Design the air cylinder that moves the quill of a punch press spindle by 25 mm and bolts it to the press. Measured from the rear joint, an 88 mm bush enters 11 mm and continues at 82 mm diameter to 15 mm. There the quill's 84.8 mm piston rests, its O-ring at 20 to 24 mm; an 82 mm boss in front ends at 32 mm and must stop at 57 mm. The 75 mm quill leaves through an O-ring of 3 mm cord, an 85 x 18 mm bush and an 85 x 7 mm wiper, its case flush with the front end at 91 mm and its lip 3 mm beyond. Four M6 screws enter 10.5 mm from the rear, and four M8 screws from the press enter the front, both on 100 mm circles. Seen from the front, the first M6 stands 32 degrees anticlockwise from the row of fittings, and the first M8 45 degrees. Air is 6 bar through G1/8 elbows, and speed must stay near 0.2 m/s. A G1/4 nipple feeds the bush's groove at 80 mm. The body may be 130 mm across, amid oil mist and scale; make 150 a year.

A seal will slide in this bore for years, so the 85 mm cylinder is honed and hard chromed. The body is C45, turned from tube at both ends and blackened outside the cylinder.

The hone needs room to run out, so the bore opens to 86 mm at the mouth and in a groove at the floor. The mouth's 2 mm taper also leads the piston seal in. Both air holes open into these wider places, beside the 82 mm necks, so air can enter with the piston on either stop. Each hole is a 1.5 mm choke, which limits the speed.

The outside is 115 mm, leaving 3.5 mm of metal on both sides of the M8 holes. Flats are spot faced for the sealing rings of the fittings. The throat is 75.4 mm, so the quill slides on its bushes and not on steel.

CAD program (build123d, mm):

```python
"""Front housing."""

from build123d import *

EDGE = 0.5
SEAL_DEPTH = 2.65
SEAL_W = 4.15
M6_DEPTH = 14
BODY_D = 115
FRONT_L = 91
SCREWS = 4
SCREW_CIRCLE = 100
SCREW_ANGLE = 45
MOUNTS, MOUNT_CIRCLE, MOUNT_ANGLE, MOUNT_DEPTH = 4, 100, 45, 14  # M8 in the nose end, which seats on the frame of the press
CYLINDER_D, MOUTH_D, MOUTH_L, CYLINDER_END, THROAT_D = 85, 86, 16, 57, 75.4  # the cylinder is honed and hard chromed
PORT_ANGLE, AIR_PORTS = 13, (10, 55)
PORT_D = 9.73
PORT_DEPTH = 10.5
PORT_SEAT_D = 15
PORT_SEAT_R = 56.5
CHOKES, CHOKE_D = (13, 55), 1.5  # under the air ports: they hold the quill to about 0.2 m/s, which its stops and bearings bear
FRONT_SEAL_AT, WIPER_W = 60, 7
NIPPLE_AT = 80
NIPPLE_D = 13.16
NIPPLE_SEAT_D = 20
FEED_D = 2.5
QUILL_D = 75
GLAND_D = 88
GLAND_SEAT_L = 11
BUSH_D, BUSH_L = 85, 18  # front bush, between a shoulder and the wiper
BUSH_AT = FRONT_L - WIPER_W - BUSH_L


def rim(d, start, end, edge=EDGE):
    """A diameter with a chamfer at each end; a negative edge opens a bore."""
    return [(d - 2 * edge, start), (d, start + abs(edge)), (d, end - abs(edge)), (d - 2 * edge, end)]


FRONT_OUTSIDE = rim(BODY_D, 0, FRONT_L)
CYLINDER_BORE = [(GLAND_D + 1.5, 0), (GLAND_D, 2), (GLAND_D, GLAND_SEAT_L), (MOUTH_D, GLAND_SEAT_L), (MOUTH_D, MOUTH_L), (CYLINDER_D, MOUTH_L + 2),
                 (CYLINDER_D, CYLINDER_END), (THROAT_D, CYLINDER_END)]
BUSH_SEAT = [(THROAT_D, BUSH_AT), (BUSH_D, BUSH_AT), *rim(BUSH_D, BUSH_AT, FRONT_L, -EDGE)[2:]]
HONE_RELIEF = (MOUTH_D, CYLINDER_END - SEAL_W, SEAL_W)
FRONT_SEAL_GROOVE = (QUILL_D + 2 * SEAL_DEPTH, FRONT_SEAL_AT, SEAL_W)
UP, DOWN = (Align.CENTER, Align.CENTER, Align.MIN), (Align.CENTER, Align.CENTER, Align.MAX)


def half_section(outside, bore=None):
    """The face to revolve: between an outside and a bore, or the axis."""
    bore = bore or [(0, outside[0][1]), (0, outside[-1][1])]
    return Face(Wire.make_polygon([(d / 2, 0, z) for d, z in outside + bore[::-1]]))


def band(inner, outer, z, width):
    return half_section([(outer, z), (outer, z + width)], [(inner, z), (inner, z + width)])


def inner_groove(d, z, width):
    return band(0, d, z, width)


def side(r, z, across=0, way=1):
    """A place on the +X side (way -1: the -X side), looking outward, with its x along the axis."""
    return Plane((way * r, across, z), x_dir=(0, 0, 1), z_dir=(way, 0, 0))


with BuildPart() as part:
    revolve(half_section(FRONT_OUTSIDE, CYLINDER_BORE + BUSH_SEAT))
    for groove in HONE_RELIEF, FRONT_SEAL_GROOVE:
        revolve(inner_groove(*groove), mode=Mode.SUBTRACT)
    with PolarLocations(SCREW_CIRCLE / 2, SCREWS, SCREW_ANGLE - PORT_ANGLE):
        Hole(6 / 2, M6_DEPTH)
    with Locations((0, 0, FRONT_L)), PolarLocations(MOUNT_CIRCLE / 2, MOUNTS, MOUNT_ANGLE):
        Hole(8 / 2, MOUNT_DEPTH)
    with Locations(*[side(PORT_SEAT_R, z) for z in AIR_PORTS]):
        Cylinder(PORT_SEAT_D / 2, 2, align=UP, mode=Mode.SUBTRACT)
        Hole(PORT_D / 2, PORT_DEPTH)
    with Locations(*[side(PORT_SEAT_R - PORT_DEPTH, z) for z in CHOKES]):
        Cylinder(CHOKE_D / 2, PORT_DEPTH, align=DOWN, mode=Mode.SUBTRACT)
    with Locations(side(PORT_SEAT_R, NIPPLE_AT)):
        Cylinder(NIPPLE_SEAT_D / 2, 2, align=UP, mode=Mode.SUBTRACT)
        Hole(NIPPLE_D / 2, PORT_DEPTH)
        Hole(FEED_D / 2, PORT_SEAT_R)

result = part.part
```
